Racing quadcopters break their arms, and the fleet's owner buys the spares. This arm carries one motor and must cost him no more than EUR 4.

- Datum: craft centre, y outward along the arm. Two plates 6 mm apart clamp it as far as y = 43. Two M3 screws cross it at y = 21 and 39.
- Motor axis at y = 100. Four M3 screws on a 16 mm circle, at 45 degrees to the arm, enter from below. A 6 mm screw head turns just above the mounting face.
- The motor's turning case is 26.8 mm wide. A pole met end-on must touch the arm first.
- A 20 mm strap passes the craft's centre at 45 degrees to the arm; keep 10 mm from its middle line.
- Three 1.6 mm wires are taped along one flank.
- Loads: 14 N upward at the motor, 50 N sideways at the outer end.
- Dry weather; 800 a year, all alike.

At EUR 4 the arm is routed from phenolic laminate; carbon would be far stiffer but too dear. It fills the 6 mm gap.

The shank is 6.5 mm wide. A sideways 50 N at the tip gives 3,475 N mm where the shank begins, or about 85 MPa against 120. Towards the clamp the arm widens, because the screw hole takes 3.1 mm of it: full thrust puts 33 MPa there. The weak case is a 50 N blow from below, about 150 MPa at that hole, which breaks the arm.

The screw holes are 3.1 mm, close to the screws, so that the arm has little play. The root ends in a right-angled point whose edges stay 10.8 mm from the strap's middle line.

Round the motor, a scalloped pad up to 21 mm wide holds the four screws, with a 6.5 mm relief under the shaft. A guard of 18.5 mm radius stands 5.1 mm beyond the turning case at the end; the case's sides stay exposed.

The model, in FreeCAD:

```python
"""Arm."""

import math
import FreeCAD as App
import Part
from FreeCAD import Vector

ARM_T = 6
MOTOR_REACH = 100  # half the diagonal
QUADRANTS = [(1, -1), (1, 1), (-1, -1), (-1, 1)]  # the four corners round the motor's axis
ARM_SCREWS = (21, 39)  # from the centre, along the arm
CLOSE_HOLE = 3.1  # reamed in the arms: the screws fit closely, with 0.12 at least against the router's 0.05 in arm and upper plate each
CLEAR_HOLE = 3.2
LEAD_IN = 0.3
ARM_CHAMFER = 0.5
SHANK_W = 6.5
GUARD_R = 18.5
MOTOR_PCD = 16  # standard motor foot: four M3 on a 16 mm circle
MOTOR_RELIEF = 6.5  # under the turning shaft end
ARM_ROOT = [(0, 17.4, 1.5), (3.7, 20.5, 1), (-35.8, 33, 40)]  # the point's edges run along the strap
ARM_SHANK = [(SHANK_W / 2 + 40, 49, -40), (SHANK_W / 2 + 4, 83, -4)]
ARM_PAD = [(9.6, 92.2, 0.9), (29.2, MOTOR_REACH, -20), (8.6, 107.3, 1.7), (10.5, 110.5, -1.6)]
ARM_GUARD = [(10.1, 114.5, 0.9), (0, MOTOR_REACH, GUARD_R)]


def diagonal(reach):
    """The four points at this distance from the motor's axis, at 45 degrees to the arm."""
    return [(sx * reach / math.sqrt(2), sy * reach / math.sqrt(2)) for sx, sy in QUADRANTS]


FOOT_HOLES = diagonal(MOTOR_PCD / 2)


def both_sides(half):
    """An outline's right half, from rear to front, followed by its mirror image."""
    return half + [(-x, *rest) for x, *rest in half[::-1] if x]


def band(circles):
    """The face inside a band pulled anticlockwise round circles (x, y, radius): arcs joined by tangents."""
    leaves = []
    for (x0, y0, r0), (x1, y1, r1) in zip(circles, circles[1:] + circles[:1]):
        leaves.append(math.atan2(y1 - y0, x1 - x0) - math.acos((r0 - r1) / math.hypot(x1 - x0, y1 - y0)))
    rim = lambda c, angle: Vector(c[0] + c[2] * math.cos(angle), c[1] + c[2] * math.sin(angle), 0)
    edges = []
    for k, circle in enumerate(circles):
        way = math.copysign(1, circle[2])
        sweep = way * ((way * (leaves[k] - leaves[k - 1])) % math.tau)
        edges.append(Part.Arc(*(rim(circle, leaves[k - 1] + sweep * t) for t in (0, 0.5, 1))).toShape())
        edges.append(Part.LineSegment(rim(circle, leaves[k]), rim(circles[(k + 1) % len(circles)], leaves[k])).toShape())
    return Part.Face(Part.Wire(edges))


def flat_edges(plate):
    """The outline's edges on a plate's upper and lower face."""
    return [e for e in plate.Edges if abs(e.CenterOfMass.z - ARM_T / 2) > ARM_T / 4]


def arm_outline():
    return band(both_sides(ARM_ROOT + ARM_SHANK + ARM_PAD + ARM_GUARD))


arm = arm_outline().extrude(Vector(0, 0, ARM_T))
arm = arm.makeChamfer(ARM_CHAMFER, flat_edges(arm))
for reach in ARM_SCREWS:
    arm = arm.cut(Part.makeCylinder(CLOSE_HOLE / 2, ARM_T, Vector(0, reach, 0)))
    arm = arm.cut(Part.makeCone(CLOSE_HOLE / 2 + LEAD_IN, CLOSE_HOLE / 2, LEAD_IN, Vector(0, reach, 0)))
arm = arm.cut(Part.makeCylinder(MOTOR_RELIEF / 2, ARM_T, Vector(0, MOTOR_REACH, 0)))
for x, y in FOOT_HOLES:
    arm = arm.cut(Part.makeCylinder(CLEAR_HOLE / 2, ARM_T, Vector(x, MOTOR_REACH + y, 0)))

result = arm
Part.show(result)
```
